A pipe wrench's lever, with the housing of its moving jaw. From the grip's end and centre line, x runs rearward, y up, z from the mid-plane (mm).

- Jaw shank with guide: 23.8 × 12, along y at x 33.5; rocks 3° each way about y 223.5, pressing forward with 10 kN.
- Nut on the shank: Ø28.5 × 15, enters from the rear, rests at y 199.5, pushes up at y 219.1 with 15 kN, tilted 3°.
- Fixed jaw: seat from (18.5, 259.3), 34 forward, falling 7°. Lug 18 × 8 × 11 deep, centred 20 along; Ø5 rivet 21 along, 5 below. Takes 15 kN down, 10 kN rearward.
- Guide strap: z -7.2, y 237.5 to 245.5; ear to z -8 at (22, 231).
- Springs against the guide: Ø7 × 10, y 243.5 front, 239.5 rear.
- Hand: 800 N forward at y 50.
- Hangs on an 8 mm hook.
- Wet, gritty sites; 0.5 kg at most; 10,000 a year.

The mass limit speaks against iron: this shape, about 120 cm³, would weigh 0.9 kg, against 0.3 kg in aluminium. I choose A356-T6, gravity die cast round a sand core that forms the shank's passage, the spring pockets and the guide's recesses. Ten thousand a year pays for the die.

The grip is an I-beam with a 7 mm web and 3° of draft. It deepens toward the head. Where the flare to the lugs begins, at y 157, 800 N × 107 mm / 1,670 mm³ gives 51 MPa. T6 yields at about 200 MPa.

The housing's underside slopes 3°, so the tilted nut lies flat at full load: 15 kN on about 147 mm², or 100 MPa. The window's upper corner has R3 in the cheeks but only R2.2 in the cored relief between them, and remains the spot to watch in tests.

The passage leaves 1 mm of play at its waist for casting scatter and powder coat. Seat and lug slot are milled, because they must fit. The slot's rear end touches the lug and takes the 10 kN. A tapered slot in the swollen end takes the hook.

The part in CadQuery (millimetres):

```python
"""Handle."""

import cadquery as cq
from math import cos, radians, sin, tan

STOCK = 1  # on cast faces that are cut
BAND_T, HEAD_T, END_T, WEB_T = 24, 22.4, 16, 7  # thickness of band, head, end and web
TAPER_TOP, TAPER_R, CAST_DRAFT, EDGE_R = 165, 800, 3, 3
END_R, END_FLARE, WAIST, WAIST_R = 13.5, 7.5, 10, 120
WINDOW_X, LUG_Y, REAR_X, DRESSED_X = 19, 200, 59.7, 59.3
HANDLE = [(12.8, 166.5, 28), (31.3, 188, 16), (31.8, 198.4, 3.6), (WINDOW_X, LUG_Y, 1), (WINDOW_X, 217, 3),
          (REAR_X, 221.2, 4.5), (REAR_X, 251.2, 10), (31, 263.3, 50), (-16.2, 261.5, 3.6), (-12.2, 172, 600)]
RECESS, RECESS_R, RECESS_WAIST = [(8.4, 238.6, 8.7), (-10.3, 238.6, 8.7)], 9.8, 7.3
RECESS_DRAFT, FLOOR_R, LIP_R = 25, 2.5, 2
PLAQUE_Y, PLAQUE_L, PLAQUE_W, PLAQUE_H, PLAQUE_R = 129, 88, 6, 0.4, 0.3
HANG_SLOT, HANG_DRAFT = [(-5.1, 9.2, 4.4), (5.1, 9.2, 4.4), (3.2, 31.2, 2.6), (-3.2, 31.2, 2.6)], 20
BEAD, BEAD_R, BEAD_RISE = [(10, 220.4), (20, 220.4, 20), (56, 222.3, 4), (56, 248.8, 6.5), (40, 255.5)], 2.6, 0.9
BAND = [(-12.8, 257.5, 0.5), (-10.6, 239.9, 0.8), (16.5, 243.2, 4), (47.7, 236.2, 1), (45.2, 246.5, 8), (42.2, 253.3, 1), (17, 259.4, 0.5)]
GROOVES, GROOVE_W, GROOVE_L, BAND_DRAFT = [(-2, 245.1, 7), (32.5, 250.8, -13.5)], 3, 31, 10  # x, y, angle
SEAT_X, SEAT_Y, SEAT_ANGLE, STEP_R, STEP_GAP = 18.5, 259.3, 7, 1, 0.3
HEEL_L = 33.6
HEEL_H = 8.7
TANG_X, TANG_L, TANG_W, TANG_H, TANG_R = -20, 18, 8, 11, 0.5  # lug under the heel
SLOT_X, SLOT_W, SLOT_L, SLOT_H = TANG_X - 0.1, TANG_W + 0.1, TANG_L + 0.2, TANG_H + 0.5  # its slot, whose rear end takes the thrust
RIVET_X = -21
RIVET_Y = -5
SINK_D = 7.6
RIVET_D = 5  # as set, it fills the holes of cheeks and lug, so that the heel has no play
SHANK_X = 33.5
SHANK_T = 12
MAJOR = 22.2
NUT_D = 28.5
NUT_CHAMFER = 0.3
ROCK, LAND_Y, RIM_X = 3, 219.1, SHANK_X - NUT_D / 2 + NUT_CHAMFER
LAND_X, LAND_L, LAND_H, LAND_R = -1.2, 44, 8, 3  # from the nut's front rim; cored flat from side to side
GUIDE_T, GUIDE_R, GUIDE_SPAN = 0.8, 3.2, MAJOR - 0.1  # the legs press on the shank
STRAP_Y, STRAP_H, STRAP_PLAY = 237.5, 8, 0.4
STRAP_OUT, LEG_X, LEG_OUT = SHANK_T / 2 + STRAP_PLAY + GUIDE_T, (GUIDE_SPAN + GUIDE_T) / 2, GUIDE_SPAN / 2 + GUIDE_T
LEG_W = 2 * (STRAP_OUT - GUIDE_T - GUIDE_R)
LEG_TOPS = (253, 250.5)
EAR_Y, EAR_H, EAR_OUT = 231, 4, 8
COIL_YS = (243.5, 239.5)  # front, rear: the lower rear coil keeps the guide on its fulcrum
COIL_D = 7
COIL_L = 10
POCKET_D = COIL_D + 0.8  # at the cored floor: room for the casting's scatter and the powder coat
PASSAGE_W, PASSAGE_R, CORE_PLAY, POCKET_DRAFT = SHANK_T + 1, 1.5, 0.4, 3
FULCRUM_Y, FULCRUM_R, FULCRUM_PLAY = 223.5, 150, 0.1
RELIEF_X, RELIEF_R, RELIEF_SLOPE = 17.5, 2.2, 2  # relief for the nut: its floor rises toward the housing, where the handle bends most
MOUTH_X, MOUTH_Y, MOUTH_R, MOUTH_FLARE = 17, 258.5, 4, 15  # it opens out for the guide's tips and the moving jaw's head
REAR_PLAY = 1  # behind the guide at the cored waist: room for the casting's scatter, the powder coat and the rock
FRONT_WALL, REAR_WALL = SHANK_X - LEG_OUT - FULCRUM_PLAY, SHANK_X + LEG_OUT + REAR_PLAY
FRONT_STOP, REAR_STOP = (SHANK_X + way * (LEG_OUT + (top - FULCRUM_Y) * tan(radians(ROCK))) for way, top in zip((-1, 1), LEG_TOPS))
PASSAGE = [(FRONT_WALL, 212, 0), (FRONT_WALL, FULCRUM_Y, FULCRUM_R), (FRONT_STOP, LEG_TOPS[0], MOUTH_R), (MOUTH_X - 1.5, MOUTH_Y + 2, 0),
           (REAR_STOP + 7, MOUTH_Y + 2, 0), (REAR_STOP, LEG_TOPS[1] - 1.5, MOUTH_R), (REAR_WALL, FULCRUM_Y, FULCRUM_R), (REAR_WALL, 212, 0)]
STRAP_SEAT = [(21, -0.6), (46, -1.9), (46, STRAP_H + 1.9), (21, STRAP_H + 0.6)]
EAR_SEAT_L, EAR_SEAT_R = 4.5, 1
LAND = cq.Location((RIM_X, LAND_Y, 0), (0, 0, ROCK))
SEAT = cq.Location((SEAT_X, SEAT_Y, 0), (0, 0, SEAT_ANGLE))
RIVET = SEAT * cq.Location((RIVET_X, RIVET_Y, 0))
OVER = cq.Location((0, 0, 0), (0, 180, 0))
COILS = [(cq.Vector(SHANK_X + way * LEG_OUT, y, 0), cq.Vector(way, 0, 0)) for way, y in zip((-1, 1), COIL_YS)]  # foot, direction


def rounded(corners, close=True):
    """A line through the corners."""
    points = [cq.Vector(*c[:-1]) for c in corners]
    bends = []
    for i, corner in enumerate(corners):
        at, r = points[i], corner[-1]
        if not r:
            bends.append([at])
            continue
        back = (points[i - 1] - at).normalized()
        ahead = (points[(i + 1) % len(points)] - at).normalized()
        half = back.getAngle(ahead) / 2
        reach = r / tan(half)
        middle = at + (back + ahead).normalized() * (r / sin(half) - r)
        bends.append([at + back * reach, middle, at + ahead * reach])
    edges = []
    for bend, following in zip(bends, bends[1:] + (bends[:1] if close else [])):
        if len(bend) == 3:
            edges.append(cq.Edge.makeThreePointArc(*bend))
        edges.append(cq.Edge.makeLine(bend[-1], following[0]))
    return edges


def grip_outline(radius, waist, corners):
    """A round end that narrows to the waist and runs on through the corners."""
    x, y = radius * cos(radians(END_FLARE)), END_R + radius * sin(radians(END_FLARE))
    waist_y = y + (x - waist) / tan(radians(END_FLARE))
    end = cq.Edge.makeThreePointArc(cq.Vector(-x, y, 0), cq.Vector(0, END_R - radius, 0), cq.Vector(x, y, 0))
    return [end, *rounded([(x, y, 0), (waist, waist_y, WAIST_R), *corners, (-waist, waist_y, WAIST_R), (-x, y, 0)], close=False)]


def profile(edges):
    """A sketch of the area within the edges."""
    return cq.Sketch().face(cq.Wire.assembleEdges(edges))


def rounded_rect(width, height, radius):
    """A sketch of a rectangle with round corners."""
    return cq.Sketch().rect(width, height).vertices().fillet(radius)


def drafted(edges, height, draft):
    """A solid that narrows from its outline at z = 0, or widens if the draft is negative."""
    base = cq.Wire.assembleEdges(edges)
    end = base.offset2D(-abs(height) * tan(radians(draft)), "intersection")[0]
    return cq.Workplane(obj=cq.Solid.makeLoft([base, end.moved(cq.Location((0, 0, height)))]))


def handle_casting():
    """The handle as the die forms it, with stock on the heel seat and the band, and before the core takes its room."""
    # outline, thinning toward the end
    side_view = rounded([(-1, -1, 0), (270, -1, 0), (270, HEAD_T / 2, 0), (TAPER_TOP, HEAD_T / 2, TAPER_R), (-1, END_T / 2, 0)])
    casting = (
        cq.Workplane("XY")
        .placeSketch(profile(grip_outline(END_R, WAIST, HANDLE)))
        .extrude(BAND_T / 2, taper=CAST_DRAFT)
        .intersect(cq.Workplane("YZ", origin=(-2 * REAR_X, 0, 0)).placeSketch(profile(side_view)).extrude(4 * REAR_X))
    )
    casting = casting.edges().filter(lambda e: e.Center().z > END_T / 2 - 1).edges("not |X").fillet(EDGE_R)
    # recess of the I-beam
    recess = (
        drafted(grip_outline(RECESS_R, RECESS_WAIST, RECESS), (WEB_T - BAND_T) / 2, RECESS_DRAFT)
        .translate((0, 0, BAND_T / 2))
        .faces("<Z")
        .edges()
        .fillet(FLOOR_R)
    )
    casting = casting.cut(recess)

    def on_lip(edge):
        middle = cq.Vertex.makeVertex(*edge.positionAt(0.5).toTuple())
        return edge.BoundingBox().zmin > END_T / 2 - 1 and recess.val().distance(middle) < 0.002

    casting = casting.edges().filter(on_lip).fillet(LIP_R)
    # low plaque, with a fillet to the web
    casting = casting.union(
        cq.Workplane("XY", origin=(0, PLAQUE_Y, WEB_T / 2))
        .placeSketch(rounded_rect(PLAQUE_W, PLAQUE_L, 1))
        .extrude(PLAQUE_H, taper=RECESS_DRAFT)
    )
    plaque_foot = cq.selectors.BoxSelector(
        (-PLAQUE_W / 2 - 0.1, PLAQUE_Y - PLAQUE_L / 2 - 0.1, WEB_T / 2 - 0.1),
        (PLAQUE_W / 2 + 0.1, PLAQUE_Y + PLAQUE_L / 2 + 0.1, WEB_T / 2 + PLAQUE_H - 0.1),
        boundingbox=True,
    )
    casting = casting.edges(plaque_foot).fillet(PLAQUE_R)
    # hanging slot
    casting = casting.cut(drafted(rounded(HANG_SLOT), END_T / 2, -HANG_DRAFT))
    # bead along the housing's edge, fading out at both ends
    sunk = HEAD_T / 2 - BEAD_R - 0.1
    bead = cq.Wire.assembleEdges(
        rounded([(x, y, sunk + BEAD_RISE if r else sunk, *(r or [0])) for x, y, *r in BEAD], close=False)
    )
    bead_start = cq.Plane(bead.startPoint(), cq.Vector(0, 1, 0), bead.tangentAt(0))
    casting = casting.union(cq.Workplane(bead_start).circle(BEAD_R).sweep(bead, transition="transformed"))
    # raised band with its two grooves
    foot, height = HEAD_T / 2 - 0.5, (BAND_T - HEAD_T) / 2 + 0.5 + STOCK
    spread = 2 * height * tan(radians(BAND_DRAFT))
    band = cq.Workplane("XY", origin=(0, 0, foot)).placeSketch(profile(rounded(BAND))).extrude(height, taper=BAND_DRAFT)
    for x, y, angle in GROOVES:
        band = band.cut(
            cq.Workplane("XY", origin=(x, y, foot))
            .slot2D(GROOVE_L, GROOVE_W, angle)
            .workplane(offset=height)
            .slot2D(GROOVE_L + spread, GROOVE_W + spread, angle)
            .loft()
        )
    return casting.union(band).mirror("XY", union=True)


def passage_core():
    """The shank's passage, the gap between the lugs, the nut's land, and the seats of guide and coil springs."""
    # passage, and its mouth
    core = (
        cq.Workplane("XY", origin=(0, 0, -PASSAGE_W / 2))
        .placeSketch(profile(rounded(PASSAGE)))
        .extrude(PASSAGE_W)
        .faces("|Z")
        .edges("not |X")
        .fillet(PASSAGE_R)
    )
    mouth_l, flare = REAR_WALL - MOUTH_X, 15 * tan(radians(MOUTH_FLARE))
    core = core.union(
        cq.Workplane("ZX", origin=((MOUTH_X + REAR_WALL) / 2, MOUTH_Y, 0))
        .placeSketch(
            rounded_rect(PASSAGE_W, mouth_l, PASSAGE_R),
            rounded_rect(PASSAGE_W + 2 * flare, mouth_l + 2 * flare, PASSAGE_R + flare).moved(cq.Location((0, 0, 15))),
        )
        .loft()
    )
    # gap between the lugs, which runs on as a relief for the nut
    gap = (
        cq.Workplane(cq.Plane(cq.Location((RELIEF_X, LAND_Y, 0), (0, 0, -RELIEF_SLOPE))))
        .box(REAR_WALL - RELIEF_X, 120, PASSAGE_W, centered=(False, True, True))
        .cut(cq.Workplane(cq.Plane(LAND)).box(200, 100, 2 * PASSAGE_W, centered=(True, False, True)))
        .edges()
        .fillet(RELIEF_R)
    )
    core = core.union(gap)
    # land for the nut
    core = core.union(
        cq.Workplane(cq.Plane(LAND * cq.Location((LAND_X + LAND_L / 2, -LAND_H / 2, -BAND_T))))
        .placeSketch(rounded_rect(LAND_L, LAND_H, LAND_R))
        .extrude(2 * BAND_T)
    )
    # spring pockets
    for foot, direction in COILS:
        pocket = cq.Solid.makeCone(POCKET_D / 2 + COIL_L * tan(radians(POCKET_DRAFT)), POCKET_D / 2, COIL_L, foot, direction)
        core = core.union(cq.Workplane(obj=pocket))
    # recesses in the far cheek for the guide's strap and ear
    core = core.union(
        cq.Workplane("XY", origin=(0, STRAP_Y, 0)).polyline(STRAP_SEAT).close().extrude(-STRAP_OUT - CORE_PLAY)
    )
    return core.union(
        cq.Workplane("XY", origin=(SHANK_X - LEG_X, EAR_Y, -EAR_OUT - CORE_PLAY))
        .placeSketch(rounded_rect(EAR_SEAT_L, EAR_H + 3 * CORE_PLAY, EAR_SEAT_R))
        .extrude(EAR_OUT - LEG_W / 2 - CORE_PLAY)
    )


seat = cq.Plane(SEAT * cq.Location((0, 0, 0), (90, 0, 0)))
handle = handle_casting().cut(passage_core())
# rear face, dressed flat where the riser was
handle = handle.cut(
    cq.Workplane("XY", origin=(DRESSED_X, LUG_Y, 0)).box(10, 200, 2 * BAND_T, centered=(False, True, True))
)
# heel seat, with the step behind it and the slot for the lug
handle = handle.cut(
    cq.Workplane(cq.Plane(SEAT * cq.Location((STEP_GAP - (HEEL_L + 5) / 2, HEEL_H / 2, -BAND_T))))
    .placeSketch(rounded_rect(HEEL_L + 5, HEEL_H, STEP_R))
    .extrude(2 * BAND_T)
)
handle = handle.cut(cq.Workplane(seat).center(SLOT_X, 0).slot2D(SLOT_L, SLOT_W).extrude(SLOT_H))
slot_rim = handle.faces(cq.selectors.ParallelDirSelector(seat.zDir)).faces(">Y").val().innerWires()[0]
handle = handle.newObject(slot_rim.Edges()).chamfer(TANG_R)
# faced band and rivet hole, on each side
stock = cq.Workplane("XY", origin=(17, 248, BAND_T / 2)).box(64, 30, 2 * STOCK, centered=(True, True, False))
handle = handle.cut(stock).cut(stock.mirror("XY"))
for side in (RIVET, RIVET * OVER):
    face = cq.Workplane(cq.Plane(side * cq.Location((0, 0, BAND_T / 2))))
    handle = handle.copyWorkplane(face).cskHole(RIVET_D, SINK_D, 90, BAND_T / 2)

result = handle
```
